When a child twists a toy robot's wheel by force, something must slip before the gears break. This part is fast on the wheel's axle and takes its drive from a gear that is loose on it.
- Axle: steel, 3.0 mm, with a straight knurl whose crests stand 0.05 proud.
- Gear: glass-filled nylon, with a recess 14.5 across and 1.5 deep. Its floor, the datum, can take matching grooves up to 0.5 deep.
- A spring pushes the gear onto this part with 13.5 N, rising to 15.7 N when the gear is 0.4 mm back.
- Above the datum, the gearbox cover begins at 1.7, with a pocket 6.4 across to 3.65.
- It must hold the motor's stall torque of 0.15 N m and slip below 0.2, both ways, greased (friction about 0.12).
- 100,000 a year, two in each robot.

The window between 0.15 and 0.2 N m is narrow, so the ramp angle has to be chosen for it. Twelve radial ridges, 0.5 mm high, run from radius 5.1 to 6.2. With flanks at 55° the spring's 15.7 N becomes 15.7 × (1.43 + 0.12) / (1 − 0.12 × 1.43) = 29.4 N round the axle. The ridges are as wide at their outer ends as at their inner ones, so once the gear turns, only the outer ends touch. At 6.2 mm that gives 0.18 N m, which holds the motor and stays below the limit. Ridges that ran on to 7.0 mm, near the disc's rim, would slip at 0.206 N m, 0.006 above it. Both flanks are alike, so it slips the same either way. Friction shifts the figure, so it needs testing with the chosen grease.

Acetal slides well on glass-filled nylon and can be pressed on a knurl without cracking. It is injection moulded: a disc of 14.4 mm, 1.4 thick, which also centres the gear in its recess, and a 6 mm hub that brings the grip on the axle to 3.0 mm between the bore's lead-ins. The bore is 2.98 mm, so the knurl's crests cut their own grooves. A flat 0.5 mm deep on the rim keeps the gate's mark from rubbing.

The part in CadQuery (millimetres):

```python
"""Clutch. z = 0 is the disc's underside, 0.1 above the datum (the floor of the gear's recess); the ridges hang under it."""

import math
import cadquery as cq

GATE_FLAT = 0.5  # a flat on the disc's rim makes room for the gate's vestige
AXLE_D = 3
BUSH_D = 6
PRESS = 0.02
CLUTCH_R = 7.2
CLUTCH_T = 1.4
CLUTCH_L = 3.4
RIDGE_COUNT, RIDGE_FROM, RIDGE_H, RIDGE_TOP, RIDGE_RAMP = 12, 5.1, 0.5, 0.6, 55
RIDGE_TO = 6.2  # only the ridges' outer ends touch as the gear turns, so this radius sets the slip torque


def tan(degrees):
    return math.tan(math.radians(degrees))


def ridges(z):
    """The clutch's radial ridges, hanging from z."""
    tip = RIDGE_TOP / 2
    foot = tip + RIDGE_H / tan(RIDGE_RAMP)
    ridge = (
        cq.Workplane("YZ", origin=(RIDGE_FROM, 0, 0))
        .polyline([(-tip, z - RIDGE_H), (tip, z - RIDGE_H), (foot, z), (-foot, z)])
        .close()
        .extrude(RIDGE_TO - RIDGE_FROM)
    )
    return [ridge.rotate((0, 0, 0), (0, 0, 1), 360 * k / RIDGE_COUNT) for k in range(RIDGE_COUNT)]


clutch = (
    cq.Workplane("XY")
    .circle(CLUTCH_R)
    .extrude(CLUTCH_T)
    .faces("<Z")
    .edges()
    .chamfer(0.1)
)
clutch = clutch.union(
    cq.Workplane("XY", origin=(0, 0, CLUTCH_T)).circle(BUSH_D / 2).extrude(CLUTCH_L - CLUTCH_T)
)

# A through hole with a lead-in at each end.
clutch = (
    clutch.faces(">Z")
    .workplane(origin=(0, 0, CLUTCH_L))
    .hole(AXLE_D - PRESS)
    .edges("%CIRCLE")
    .edges(cq.selectors.RadiusNthSelector(0))
    .chamfer(0.2)
)

for ridge in ridges(0):
    clutch = clutch.union(ridge)

clutch = clutch.cut(
    cq.Workplane("YZ", origin=(CLUTCH_R - GATE_FLAT, 0, 0))
    .rect(2 * CLUTCH_R, 2 * CLUTCH_R)
    .extrude(2 * GATE_FLAT)
)

result = clutch
```
